A ceiling fan hangs on this rod, which joins the motor's 16.9 mm shaft to two hanger plates 22 mm apart; the proof load is 250 N, the motor's torque 0.7 N·m, and 100,000 are made a year. Taking the M8 cross bolt through the shaft as zero, the shaft reaches 12 mm above it and has an M4 thread, square to the bolt, for a locking screw 12 mm below it, and the plates' M8 bolt lies 186 mm above, square to the first. Three 2.2 mm cores and a sleeved 3 mm safety rope run inside: the cores enter above 166 mm and leave below 28 mm, hidden by two sliding covers with 22.5 mm bores, which M4 screws hold at 40.5 and 160.5 mm. The rod also carries the earth between shaft and plates.

Stock steel tube, 22 × 3 mm, fills the space between the plates, slides in the covers and leaves a 16 mm bore for cores and rope. It is sawn to 216 mm, drilled in a jig and powder coated, with the bore, threads and bolt seats left bare for the earth.

The lower 33 mm are reamed to 17 mm for the shaft, which leaves a 2.5 mm wall. The cross bolts pass through 8.2 mm holes. The locking screw's hole is 5 mm, wide for an M4, so the screw draws the shaft against the wall while the bolt keeps the weight.

The cores use two 10 mm holes, 175 and 21 mm above the lower bolt, with room for bushes. The rope leaves by its own 5 mm hole. The cover screws are tapped straight into the wall, where 3 mm gives about four threads. The weakest section, at the lower bolt, keeps about 111 mm², so 250 N gives little over 2 MPa.

The part in CadQuery (millimetres):

```python
"""Downrod. It stands on z = 0, its lower end, 18 mm below the lower cross bolt.

ROD_Z, ROD_TOP and the heights of the holes are counted from the motor's lowest point, 111 mm below the rod.
"""

import math

import cadquery as cq

M4 = 4
M5 = 5
M8 = 8
CLEAR = {M4: 4.5, M5: 5.5, M8: 8.2}
ROD_D, ROD_WALL, ROD_Z, ROD_TOP, SOCKET_D, SOCKET_L = 22, 3, 111, 327, 17, 33  # the socket is reamed for the shaft
ROD_SCREW_Z, LOWER_BOLT_Z, UPPER_BOLT_Z, BOLT_HOLE = 117, 129, 315, CLEAR[M8]
ROD_SCREW_HOLE = 5  # the screw draws the shaft against the rod's wall, and leaves the weight to the bolt
CABLE_HOLE, CABLE_IN_Z, CABLE_OUT_Z, ROPE_OUT_HOLE = 10, 304, 150, 5
CEILING = 420
UPPER_CANOPY, UPPER_CANOPY_Z = (64, 54, 76, 122), CEILING - 3
LOWER_CANOPY, LOWER_CANOPY_Z = (60, 52, 103, 103), 61
LUG_Z = 5.5
CANOPY_SCREWS_Z = (LOWER_CANOPY_Z + LOWER_CANOPY[3] + LUG_Z, UPPER_CANOPY_Z - UPPER_CANOPY[3] - LUG_Z)  # both are tapped in the rod
ROD_HOLES = [(180, CABLE_IN_Z, CABLE_HOLE), (270, CABLE_OUT_Z, CABLE_HOLE), (90, CABLE_OUT_Z, ROPE_OUT_HOLE), (90, ROD_SCREW_Z, ROD_SCREW_HOLE),
             *[(90, z, M4) for z in CANOPY_SCREWS_Z]]


def radial(angle, z):
    """A place on a round piece whose z points outward."""
    a = math.radians(angle)
    return cq.Workplane(cq.Plane(origin=(0, 0, z), xDir=(0, 0, -1), normal=(math.cos(a), math.sin(a), 0)))


def make_ring(bore, outside, height):
    return cq.Workplane("XY").circle(outside / 2).circle(bore / 2).extrude(height)


rod = make_ring(ROD_D - 2 * ROD_WALL, ROD_D, ROD_TOP - ROD_Z)
rod = rod.cut(cq.Workplane("XY").circle(SOCKET_D / 2).extrude(SOCKET_L))
for angle, z in [(0, LOWER_BOLT_Z), (90, UPPER_BOLT_Z)]:
    rod = rod.cut(radial(angle, z - ROD_Z).circle(BOLT_HOLE / 2).extrude(ROD_D, both=True))
for angle, z, d in ROD_HOLES:
    rod = rod.cut(radial(angle, z - ROD_Z).circle(d / 2).extrude(ROD_D))

result = rod
```
